Drawers in a trolley cabinet slide on one of these at each side. It spans from the front post to the rear one. Lateral datum: the posts' common centre line; inwards is towards the drawer.

- The posts' open faces are 429 mm apart. Each has a pocket 33.8 mm high and at least 19 mm deep, from 0.6 to 21.5 mm inwards, narrowing by 0.6° a side.
- The runner is put in while the second post is being fitted; nothing else needs to hold it.
- Drawer flange: 15 mm thick, with its edge 28 mm inwards. The drawer's body starts at 48 mm.
- A 10 kg drawer, pulled half out, puts 50 N on the front end of each runner and must not tip.
- Wet cleaning, no grease.
- 20,000 a year.

A half-open drawer wants to drop at the front and rise at the back, so the flange runs between two ledges. They are 10 mm high at 30 mm pitch, which leaves 20 mm for the 15 mm flange. They reach about 40 mm inwards: 12 mm under the flange and 8 mm short of the drawer's body.

Tongues at both ends enter the posts' pockets by 6.7 mm. At 33.4 × 20.4 mm they nearly fill the mouth, so the runner can neither turn nor drop. Once both posts stand, it is shut in without a screw.

PP slides acceptably dry and stands the cleaners. The part is an injection-moulded shell with 2.1 mm walls, open at the back, so ledges and tongues have even thickness. Ledges and tongues all narrow by 0.6° a side from the open back towards the drawer, which avoids undercuts and allows a straight-pull mould.

The model, in CadQuery:

```python
"""Runner. Twin ledges for a drawer; z points into the cabinet, and z = 0 lies 0.85 mm inwards of the posts' centre line."""

import cadquery as cq

RIB = 2.1
RIB_DRAFT = 0.6
POST_D = 35
POST_Y = 232
INNER_Y = POST_Y - POST_D / 2
LEDGE_PITCH = 30
LEDGE_H = 10
LEDGE_D = 39
TONGUE_L = 7
TONGUE_H = 33.4
TONGUE_D = 20.4


def pad(length, width, height, r, blend):
    """Rectangular pad or pocket, with corners of radius r, narrowing on the way; blend rounds the top edges."""
    plan = cq.Sketch().rect(length, width).vertices().fillet(r)
    return (
        cq.Workplane("XY")
        .placeSketch(plan)
        .extrude(height, taper=RIB_DRAFT)
        .faces(">Z")
        .edges()
        .fillet(blend)
    )


def body(wall):
    """The tongue and its two ledges, set in by wall."""
    tongue = pad(span + 2 * (TONGUE_L - wall), TONGUE_H - 2 * wall, TONGUE_D - wall, 3.5 - wall, 2.8 - wall)
    ledge = pad(span - 2 * wall, LEDGE_H - 2 * wall, LEDGE_D - wall, 3.5 - wall, 2.8 - wall)
    for y in ledges:
        tongue = tongue.union(ledge.translate((0, y, 0)))
    return tongue


span, ledges = 2 * INNER_Y - 0.6, [s * LEDGE_PITCH / 2 for s in (-1, 1)]
runner = body(0).cut(body(RIB))

result = runner
```
